Please design the seal between a motor's terminal box and the flat machined pad that it is screwed to. It keeps water jets out of the lead passage.

The box's foot has a groove that runs round as a rounded rectangle. On its centre line the groove measures 73 x 37 mm with 5 mm corners; it is 4 mm wide and 1.3 mm deep. Foot and pad meet metal to metal, which also earths the box, so the seal must not hold them apart. Four M5 screws, 58 x 22 mm apart about the same centre, pull the joint together from inside the sealed area.

The box is turned over and lowered during assembly, and the seal must not fall out. The metal may reach 110 °C. Quantity: 1,500 a year.

The seal has to fill a 1.3 mm deep groove with little force, since the metal faces must close. Solid rubber hardly compresses in a groove that it fills, so I use closed-cell silicone sponge, which also stands the heat.

It is 2 mm thick as cut and squeezed by 0.7 mm, or 35 percent. The strip is 3.4 mm wide in the 4 mm groove, which leaves 0.3 mm a side for placing it and for spread.

The gasket is one closed ring without a joint to leak, 76.4 x 40.4 mm outside, with corners that follow the groove. The screws lie inside it, so their holes need no seals. An adhesive back holds it in the groove while the box is turned over. A flat ring of soft sheet is cut in one stroke with a steel-rule die.

The part in CadQuery (millimetres):

```python
"""Foot gasket."""

import cadquery as cq

FOOT_GROOVE = (73, 37)
FOOT_GROOVE_CORNER = 5
FOOT_GASKET_W = 3.4
GASKET_T = 2


def grown(size, corner, by):
    """Width, height and corner radius of a rounded rectangle that is that much larger all round."""
    return size[0] + 2 * by, size[1] + 2 * by, corner + by


def rounded_block(width, height, corner):
    return cq.Workplane("XY").rect(width, height).extrude(GASKET_T).edges("|Z").fillet(corner)


outer = rounded_block(*grown(FOOT_GROOVE, FOOT_GROOVE_CORNER, FOOT_GASKET_W / 2))
inner = rounded_block(*grown(FOOT_GROOVE, FOOT_GROOVE_CORNER, -FOOT_GASKET_W / 2))

result = outer.cut(inner)
```
